This is the fixed outer part of a robot's forearm, between gear case and wrist. Every kilogram here loads the shoulder. We make 1,000 a year. Distances run forward from the gear case's joint face, on the forearm's axis.

- **Rear:** the gear case has a 120 mm register, 7 deep, and a face 200 across that can be tapped. The shaft's rear bearing, 75 across, stands 0.7 out of the register's floor.
- **Front, at 625:** a wrist reducer with a 176 flange and a 142 seat, 38 long, fixed by sixteen M6 on a 160 circle. A 6 mm pin on the same circle clocks it.
- **Inside:** a 45 mm shaft runs in a ball bearing 75 × 16 that starts at 512. A 62 mm lip seal, 8 wide, sits just behind it and keeps the front grease in.
- **On top, at 125:** a flat for a small bracket, 80 above the axis, taking two M6.
- **Round the front:** M10 × 1 ports for a grease nipple underneath, at 560, and for a plug on the left (looking forward), at 545, where a key also reaches the set screw of the reducer's input gear. Underneath, at 593 but 7° to the right of straight down, a 6 mm hole, 8 deep, takes the gauge that finds the roll axis's home position.

In the worst case the elbow drive pushes with 6.6 kN at a point 1,344 ahead of the joint face. Roll torque peaks at 2,400 N m.

Low mass and a closed round section point to aluminium, and the inner bulkhead to a casting: A356, sand-cast lying down round one core that passes right through.

The tube starts 146 outside and 120 inside, then narrows to 130 and 108. The start of that narrow part, 183 mm ahead of the joint, is the weakest place. There 6.6 kN × 1.16 m = 7.7 kN m on a modulus of 113 cm³ gives 68 MPa. Roll torque adds about 11 MPa of shear, which makes 71 MPa combined. As cast, A356 yields at only about 85 MPa, so the drawing must call for heat treatment to T6. That gives at least 165 MPa, 2.3 times the load.

At the front it widens to a 176 mm drum, the size of the reducer's flange. A bulkhead behind holds the bearing and, against its own shoulder, the seal.

The rear flange is 16 thick, with twelve M10 on a 176 circle and a 6 mm spigot for the register. Only the joints, bearing and seal seats and holes are machined, with 3 mm of stock on the main faces. The bracket's flat is a cast pad.

The part in CadQuery (millimetres):

```python
"""Forearm tube. z runs forward on its axis and y up; the gear case's joint face is at z = 375, not at 0."""

import math
import cadquery as cq

STOCK = 3  # on cast faces that are machined
LEAD = 0.8  # lead-in chamfer of seats
WIDE_PLAY = 0.16  # comes off wide pilots, whose seats are milled, and off pins in pressed bushes
GRIP = 0.01
GREASE_D = 10  # grease ports, M10 x 1
HOME_HOLE = (6, 8)  # diameter, depth
TUBE_X = 375
J4_FACE = 1025
J4_SEAT = J4_FACE - 13 - 12  # behind the reducer's nose and flange
J4_BORE = (142, 40)  # diameter, depth
TUBE_FLANGE, TUBE_SPIGOT = (100, 16), (120, 6)
TUBE_SKIN = [(73, 398, 4), (73, 540, 20), (65, 558, 20), (65, 893, 8), (87, 904, 5), (88, J4_SEAT + STOCK)]
TUBE_ROOM = [(32, 398, 5), (60, 410, 10), (60, 535, 20), (54, 553, 20), (54, 869, 10), (27, 871, 2), (27, 902, 2), (60, 903, 6), (65, 925, 10),
             (68, 960)]
BULKHEAD_X = (878, 887)  # the shoulders of the roll shaft's front seal and bearing
ROLL_SEAL_D = 62
ROLL_BEARING = (75, 16)  # 6009: outside diameter, width
GUIDE_FOOT = (0, 80, 500)


def turned(profile):
    """Revolves corners (r, z) or (r, z, radius) about z."""
    section = cq.Workplane("XZ").moveTo(*profile[0])
    for before, corner, after in zip(profile, profile[1:], profile[2:] + profile[:1]):
        if len(corner) == 2:
            section = section.lineTo(*corner)
            continue
        p, r = cq.Vector(*corner[:2]), corner[2]
        u = (cq.Vector(*before[:2]) - p).normalized()
        v = (cq.Vector(*after[:2]) - p).normalized()
        half = u.getAngle(v) / 2
        start = p + u * (r / math.tan(half))
        middle = p + (u + v).normalized() * (r / math.sin(half) - r)
        end = p + v * (r / math.tan(half))
        section = section.lineTo(start.x, start.y).threePointArc((middle.x, middle.y), (end.x, end.y))
    return section.close().revolve(360, (0, 0), (0, 1))


# casting
flange_r, flange_thick = TUBE_FLANGE
back = TUBE_X - TUBE_SPIGOT[1] - STOCK
skin = turned([(0, back), (TUBE_SPIGOT[0] / 2 + STOCK, back), (TUBE_SPIGOT[0] / 2 + STOCK + 1, TUBE_X - STOCK - 1),
               (flange_r, TUBE_X - STOCK), (flange_r, TUBE_X + flange_thick + 2), *TUBE_SKIN, (0, TUBE_SKIN[-1][1])])
guide_pad = (
    cq.Workplane("ZX", origin=GUIDE_FOOT)
    .workplane(offset=-18)
    .placeSketch(cq.Sketch().rect(64, 46).vertices().fillet(8))
    .extrude(18, taper=3)
    .faces(">Y")
    .edges()
    .fillet(2)
)
room = turned([(0, TUBE_X - 70), (TUBE_ROOM[0][0], TUBE_X - 70), *TUBE_ROOM, (TUBE_ROOM[-1][0], J4_SEAT + 70), (0, J4_SEAT + 70)])
tube = skin.union(guide_pad).cut(room)

# joint face and spigot
spigot_r, spigot_end = (TUBE_SPIGOT[0] - WIDE_PLAY) / 2, TUBE_X - TUBE_SPIGOT[1]
tube = tube.cut(turned([(0, spigot_end - STOCK - 1), (103, spigot_end - STOCK - 1), (103, TUBE_X), (spigot_r, TUBE_X),
                        (spigot_r, spigot_end), (0, spigot_end)]))

# face under the flange screws
screw_face = TUBE_X + flange_thick
tube = tube.cut(cq.Workplane("XY", origin=(0, 0, screw_face)).circle(103).circle(78.5).extrude(10))

# seat of the J4 reducer
r, depth = J4_BORE[0] / 2, J4_BORE[1]
tube = tube.cut(turned([(0, J4_SEAT - depth), (r, J4_SEAT - depth), (r, J4_SEAT - LEAD), (r + LEAD, J4_SEAT), (91, J4_SEAT),
                        (91, J4_SEAT + STOCK + 1), (0, J4_SEAT + STOCK + 1)]))

# seats of the roll shaft's seal and bearing
seal_r, bearing_r = ROLL_SEAL_D / 2, (ROLL_BEARING[0] - GRIP) / 2
seal_z, bearing_z = BULKHEAD_X
mouth = bearing_z + ROLL_BEARING[1]
tube = tube.cut(turned([(0, seal_z), (seal_r, seal_z), (seal_r, bearing_z - LEAD), (seal_r + LEAD, bearing_z), (bearing_r, bearing_z),
                        (bearing_r, mouth - LEAD), (bearing_r + LEAD, mouth), (0, mouth)]))

home_angle = math.radians(263)
home_way = cq.Vector(math.cos(home_angle), math.sin(home_angle), 0)
home_plane = cq.Plane(origin=home_way * 89 + cq.Vector(0, 0, J4_SEAT - 32), xDir=(0, 0, 1), normal=home_way)

tube = (
    tube
    # flange screws, M10
    .copyWorkplane(cq.Workplane("XY", origin=(0, 0, screw_face)))
    .polarArray(88, 15, 360, 12)
    .hole(11, flange_thick)
    # J4 case screws, M6
    .copyWorkplane(cq.Workplane("XY", origin=(0, 0, J4_SEAT)))
    .polarArray(80, 11.25, 360, 16)
    .hole(6, 18)
    # guide screws, M6
    .copyWorkplane(cq.Workplane("ZX", origin=GUIDE_FOOT))
    .pushPoints([(-18, 13), (18, -13)])
    .hole(6, 15)
    # pin that clocks the J4 case
    .copyWorkplane(cq.Workplane("XY", origin=(80, 0, J4_SEAT)))
    .hole(6, 8)
    # home hole
    .copyWorkplane(cq.Workplane(home_plane))
    .hole(HOME_HOLE[0], HOME_HOLE[1] + 1)
    # grease ports
    .copyWorkplane(cq.Workplane("XZ", origin=(0, -90, 935)))
    .cboreHole(GREASE_D, 18, 6, 28)
    .copyWorkplane(cq.Workplane("YZ", origin=(90, 0, 920)))
    .cboreHole(GREASE_D, 18, 6, 28)  # reaches the input gear's set screw too
)

result = tube
```
